- Grips one pin of a C13 outlet and joins it to a bus rod.
- Datum: pin's axis, on the plastic pedestal it stands on; z towards the plug.
- Pin: 2 mm thick in x, 4 wide in y.
- Chamber: 6.2 wide in x at its foot, y -2.5 to 5.1, 17.8 high.
- Way out to the rear: a slot 6 × 1.2, centred at y 4.5.
- Rod: 2.5 mm copper along y, at x 0, z -9.5. It arrives from behind, after the contact is in place, and is soldered. Other poles' rods run 7 to each side; keep 3 mm from them.
- Current: 10 A.
- Grip: three contacts together hold a plug with 10 to 60 N.
- 45 °C room; 1,080,000 a year.

Over a million a year calls for a progressive die, and spring with conductivity for phosphor bronze: 0.8 mm strip, tinned, bent at twice its thickness.

The contact is a U-shaped fork. Its two 4.5 mm leaves lean in to a 1.48 mm gap and flare at the mouth. A pin spreads each by 0.26 mm, at an estimated 15 N. Three contacts at friction 0.17 to 0.45 then hold 15 to 41 N, still to be tested. The leaf's root then sees an estimated 360 MPa of the strip's 550.

The tail leaves the fork's back, where only 0.8 mm is flat between the bends. One cheek therefore starts 3.5 mm higher, and the tail joins over 2.6 mm: 10 A gives 4.8 A/mm².

At 5.2 mm wide, the tail stays 3.15 mm from the next rod. Its open eye has a 2.4 mm throat, so the 2.5 mm rod snaps in and stays for soldering.

The part in CadQuery (millimetres):

```python
"""C13 contact."""

from math import atan2, cos, radians, sin
import cadquery as cq

LEAF = 4.5
STRIP, STRIP_BEND, FORK, FORK_ROOT = 0.8, 1.6, 5.6, 8.3
LEAF_BEND, KNEE, KNEE_GAP, FLARE = 9.3, 15.8, 1.25, (1.7, 30)  # a 2 mm pin spreads each rounded knee by 0.26, at 15 N
STAGGER, RELIEF = 3.5, 1  # one cheek of a C13 fork begins higher, so that the tail's neck is wider than the spine
ROD, TAIL, TAIL_WIDTH = 2.5, 12.5, 5.2  # 3 mm stay between a tail and another pole
EYE_DOWN, EYE_HOLE, EYE_THROAT, EYE_MOUTH = 9.5, 2.6, 2.4, 3.8  # a rod is pressed through the throat, then soldered

SPINE = LEAF / 2 + 0.25 + STRIP_BEND + STRIP  # from a pin's middle to the back of its contact
FLAT = FORK / 2 - STRIP - STRIP_BEND


def leaf_line():
    """Middle line of a leaf, as (x, z)."""
    cheek, knee = (FORK - STRIP) / 2, (KNEE_GAP + STRIP) / 2
    return [(cheek, 0), (cheek, LEAF_BEND), (knee, KNEE), (knee + FLARE[0] * sin(radians(FLARE[1])), KNEE + FLARE[0] * cos(radians(FLARE[1])))]


def leaf_side(side):
    """One side of a leaf's sheet, with sharp bends."""
    line = leaf_line()
    lean = atan2(line[2][0] - line[1][0], line[2][1] - line[1][1])
    turns = [0, 0, lean, radians(FLARE[1]), radians(FLARE[1])]
    points = []
    for (x, z), before, after in zip(line, turns, turns[1:]):
        middle, reach = (before + after) / 2, side * STRIP / 2 / cos((after - before) / 2)
        points.append((x + reach * cos(middle), z - reach * sin(middle)))
    return points


def tail_outline():
    half = TAIL_WIDTH / 2
    neck = [(half, STAGGER - RELIEF), (FLAT, STAGGER - RELIEF), (FLAT, 0), (-FLAT, 0), (-FLAT, -RELIEF), (-half, -RELIEF)]
    return [(-half, -TAIL), (half, -TAIL), *neck]


def eye_mouth():
    half = [(EYE_MOUTH / 2, -TAIL), (EYE_THROAT / 2, -EYE_DOWN - ROD / 2), (EYE_THROAT / 2, -EYE_DOWN)]
    return half + [(-x, z) for x, z in half[::-1]]


def make_root():
    """The sheet bent into a U around the pin."""
    def block(width, back, bend):
        return (
            cq.Workplane("XY")
            .box(width, LEAF / 2 + back, FORK_ROOT, centered=(True, False, False))
            .translate((0, -LEAF / 2, 0))
            .edges("|Z and >Y")
            .fillet(bend)
        )

    return block(FORK, SPINE, STRIP_BEND + STRIP).cut(block(FORK - 2 * STRIP, SPINE - STRIP, STRIP_BEND))


def make_leaf():
    inner, outer = leaf_side(-1), leaf_side(1)
    leaf = cq.Workplane("XZ", origin=(0, LEAF / 2, 0)).polyline(inner + outer[::-1]).close().extrude(LEAF)
    for (x, z), bend in [
        (inner[1], STRIP_BEND),
        (outer[1], STRIP_BEND + STRIP),
        (inner[2], STRIP_BEND + STRIP),
        (outer[2], STRIP_BEND),
    ]:
        leaf = leaf.edges(cq.selectors.NearestToPointSelector((x, 0, z))).fillet(bend)
    return leaf


def make_tail():
    """It lies across the bus rod and leaves the spine."""
    back = cq.Workplane("XZ", origin=(0, SPINE, 0))
    return (
        back.polyline(tail_outline()).close().extrude(STRIP)
        .cut(back.polyline(eye_mouth()).close().extrude(STRIP))
        .cut(back.center(0, -EYE_DOWN).circle(EYE_HOLE / 2).extrude(STRIP))
    )


def make_contact():
    """It stands on its pedestal at z = 0, with the pin along its axis."""
    leaf = make_leaf()
    stagger = cq.Workplane("XY").box(FORK, 2 * FORK, STAGGER, centered=(False, True, False)).translate((FLAT, 0, 0))
    return make_root().union(leaf).union(leaf.mirror("YZ")).cut(stagger).union(make_tail())


result = make_contact()
```
